A servo motor's rotor core is a stack 62.3 mm long that carries ten-pole magnets in two rows, the second row turned 3° from the first to smooth the torque. This part is one layer of it. It sits on a 16.02 mm shaft with a 5 mm wide key whose top reaches radius 10 mm, and passes on up to 6.69 Nm. Each magnet spans 32° of its 36° pitch and is bonded on at radius 14.03 mm; it needs something to lie against while the adhesive cures. The core sees changing magnetic fields at up to 6,000 rpm. At 178 layers a motor, 3.56 million are used a year.

The main question is how to offset the rows without a second die, at 3.56 million pieces a year. I set the ten ribs 1.5° off the symmetrical position about the keyway. Turned over, the same sheet puts them 1.5° off the other way, and the rows differ by 3°.

The sheet is M270-35A, 0.35 mm thick, which keeps eddy losses low, and 28 mm across. That leaves 0.03 mm for adhesive under the magnets.

The ribs are 0.8 mm wide and stand 0.6 mm high. The gap between two magnets is about 0.98 mm at their foot, so each has some 0.09 mm of play a side.

The 16 mm bore is pressed on the shaft. The keyway is 5.1 mm wide and reaches radius 10.3 mm, free of the key's top, with corners rounded to 0.3 mm. Outside it 3.7 mm of steel remains.

The part in CadQuery (millimetres):

```python
"""Rotor lamination."""

import cadquery as cq

SHEET = 0.35
POLES, ROW_OFFSET, CORE_D, CORE_BORE, CORE_RIB_W, CORE_RIB_H = 10, 3, 28, 16, 0.8, 0.6
CORE_KEY = (5, 5, 56)
CORE_KEYWAY = 10.3
KEY_PLAY = 0.1


def core_keyway():
    return (
        cq.Workplane("XY")
        .box(CORE_KEY[1], CORE_KEY[0] + KEY_PLAY, SHEET, centered=(False, True, False))
        .edges("|Z")
        .fillet(0.3)
        .translate((CORE_KEYWAY - CORE_KEY[1], 0, 0))
    )


def make_rotor_lamination():
    """The ribs stand half the rows' offset off their symmetrical position about the keyway, so the front row is the same sheet turned over."""
    rib = (
        cq.Workplane("XY")
        .box(2 * CORE_RIB_H, CORE_RIB_W, SHEET, centered=(True, True, False))
        .edges("|Z")
        .fillet(0.2)
        .val()
    )
    lamination = (
        cq.Workplane("XY")
        .circle(CORE_D / 2)
        .circle(CORE_BORE / 2)
        .extrude(SHEET)
        .polarArray(CORE_D / 2, 180 / POLES + ROW_OFFSET / 2, 360, POLES)
        .eachpoint(lambda loc: rib.moved(loc), combine=True)
    )
    return lamination.cut(core_keyway())


result = make_rotor_lamination()
```
